Job: a fixed stabilising fin for the tail of a small underwater vehicle. Four to a vehicle, 80 a year.

Use x forward from the vehicle's tail end, and span outward from the fold of the V-shaped steel bracket that carries the fin.

- The bracket's leg is flat, 3 mm thick, and reaches to span 32. It has M4 clearance holes at span 23, at x 82 and x 152.
- A removable tail cone slides on over the fin from behind. Its slot is 4 mm wide and starts at x 51.5.
- The next shell begins at x 173 and has no slot.
- To stay inside the stowage space, keep within span 161. Below span 3 the bracket's bend is in the way.

At 1.5 m/s and a steep angle of attack, expect 15 N of side force, at about span 100. The fin sits in sea water next to stainless steel, and gets knocked on deck.

The slot leaves room for 3 mm of plate with half a millimetre each side, so thickness is settled first. Is it enough? Where the bracket ends, 15 N × 68 mm is 1,020 N mm; over about 120 mm of chord the section modulus is 180 mm³, which makes 6 MPa. Laminate bears that easily, and it can't corrode against the steel.

The outline is 120.5 mm long at the root, from x 52 to 172.5, clear of the next shell by 0.5. It runs out to span 159, where 82 mm of chord is left. The leading edge is straight up to span 78 and swept from there.

It is milled from flat plate. The edges are rounded by 1 mm all round, which takes a cut from each side, and the corners by 1.5 mm, so that they don't chip or cut hands. Two 4.5 mm holes take the bolts. Paint seals the cut edges. The plate is symmetrical, so one piece fits all four places.

CAD program (OpenSCAD, mm):

```openscad
// Fin.

$fn = 96;

eps = 0.01;

STERN_X = 173;
SEAM = 0.5;
FIN_T = 3;
FIN_EDGE_R = 1;
FIN_TRAIL_X = 52;
FIN_TIP_X = 134;
FIN_SPAN = 159;
FIN_ROOT = 10;
FIN_KNEE = 78;
FIN_OUTLINE = [
    [FIN_TRAIL_X, FIN_ROOT],
    [STERN_X - SEAM, FIN_ROOT],
    [STERN_X - SEAM, FIN_KNEE],
    [FIN_TIP_X, FIN_SPAN],
    [FIN_TRAIL_X, FIN_SPAN]
];
FIN_CORNER_R = 1.5;
FIN_HOLES = [[82, 23], [152, 23]];
CLEAR_4 = 4.5;

function unit(v) = v / norm(v);

// Centre of the arc of radius r that rounds corner p between its neighbours a and b.
function corner_centre(a, p, b, r) =
    let (u = unit(a - p), v = unit(b - p))
    p + r * (u + v) / abs(cross(u, v));

// Disc with both rims rounded.
module rounded_disc(r, t, edge) {
    step = 360 / $fn;
    rotate_extrude()
        polygon([
            [0, -t / 2],
            for (a = [-90 : step : 0])
                [r - edge + edge * cos(a), -t / 2 + edge + edge * sin(a)],
            for (a = [0 : step : 90])
                [r - edge + edge * cos(a), t / 2 - edge + edge * sin(a)],
            [0, t / 2]
        ]);
}

module rounded_plate(points, t, corner, edge) {
    n = len(points);
    hull()
        for (i = [0 : n - 1])
            translate(corner_centre(points[(i + n - 1) % n], points[i], points[(i + 1) % n], corner))
                rounded_disc(corner, t, edge);
}

difference() {
    rounded_plate(FIN_OUTLINE, FIN_T, FIN_CORNER_R, FIN_EDGE_R);
    for (p = FIN_HOLES)
        translate(p)
            cylinder(d = CLEAR_4, h = FIN_T + 2 * eps, center = true);
}
```
